- Closes the right side of a worn electronics backpack and holds its stop and start buttons, where the wearer's right hand can find them low and near the back. Ten a year.
- Datum: y rearward from the pack's front face, z up from the side's lower edge.
- Screwed from outside into M3 threads: front flange y 19, z 20, 170, 320; deck y 46 and 118, z 345; corner post y 183.5, z 53, 178, 307.
- Floor slopes from y 161, z 0 to y 191, z 38. Lid's rear face is y 191, then slopes from z 323 to y 164, z 360. Deck's top is z 360.
- Stop button: 22.3 mm hole, 32 mm head, 27 mm proud, 47 mm deep behind the panel; it latches until twisted, and a moment after the press it opens the drives' contactor and keeps it open. Start button: 16.2 mm hole, 18 mm square, 9 mm proud; it works only while the drives' contactor is open.
- Battery stands 60 mm inside the panel.
- One M3 press nut for an antistatic lead.
- Hands touch the edges.

The flanges, deck and post behind it already stiffen this wall, so it can be a flat sheet: 1.5 mm 5052, laser-cut, no bends. Eight 3.4 mm holes take its screws.

Its outline follows the floor's and lid's slopes, so the pack closes without steps. The front edge lies on the front flange, 9 mm behind the pack's face, with small cut corners.

Both buttons sit 56 mm behind the front face, one above the other. The stop button is lowest, at z 27, which leaves 11 mm of panel under its head. The start button is 38 mm higher, so 13 mm separates the two. A palm spans both, but the stop's head stands 18 mm prouder and meets it first. A finger that still presses start does nothing: at first the contactor is still closed, and once it has opened, the latched stop keeps it open. Behind the panel the stop's contacts end 13 mm short of the battery.

The press nut's 4.2 mm hole is high at the rear, away from the buttons. Outer edges are broken by 0.3 mm.

The part in CadQuery (millimetres):

```python
"""Right pack side."""

import cadquery as cq

CLEAR = {3: 3.4, 4: 4.5, 5: 5.5, 6: 6.6, 8: 9}
CLINCH = {3: (4.2, 6.3, 1.5), 5: (6.4, 8.7, 2)}  # shank, body, height
EDGE_BREAK = 0.3  # cut edges that a hand meets, brushed off
BOW_Y = (122, 160)
SHEET = 1.5
PACK_X, PACK_Y, PACK_Z, PACK_KNEES = 170, (BOW_Y[0], 313), (1065, 1425), (1103, 1388)
FRONT_SCREWS, DECK_SCREWS, POST_ROWS = [(141, z) for z in (1085, 1235, 1385)], [(168, 1410), (240, 1410)], (1118, 1243, 1372)
POST = 12
SIDE_BOND = (278, 1362)  # the right side's bonding screw, for an antistatic lead
STOP_AT, START_AT, STOP_HOLE, START_HOLE = (178, 1092), (178, 1130), 22.3, 16.2  # 22 mm and 16 mm panel devices

PACK_IN = PACK_X - SHEET
POST_AT = (PACK_IN - POST / 2, PACK_Y[1] - SHEET - POST / 2)
SIDE_SCREWS = FRONT_SCREWS + DECK_SCREWS + [(POST_AT[1], z) for z in POST_ROWS]


def pack_side(edge):
    """Flat, with its outside at z = 0: x is the brief's y + 122, y is the brief's z + 1065."""
    (low, top), back = PACK_Z, PACK_Y[1]
    return (
        cq.Workplane("XY")
        .polyline([(131, low + 8), (139, low), (283, low), (back, PACK_KNEES[0]), (back, PACK_KNEES[1]), (286, top), (139, top), (131, top - 8)])
        .close()
        .extrude(SHEET)
        .faces("|Z")
        .edges()
        .chamfer(edge)
        .faces(">Z")
        .workplane(origin=(0, 0, 0))
        .pushPoints(SIDE_SCREWS)
        .hole(CLEAR[3])
    )


result = (
    pack_side(EDGE_BREAK)
    .pushPoints([STOP_AT])
    .hole(STOP_HOLE)
    .pushPoints([START_AT])
    .hole(START_HOLE)
    .pushPoints([SIDE_BOND])
    .hole(CLINCH[3][0])
)
```
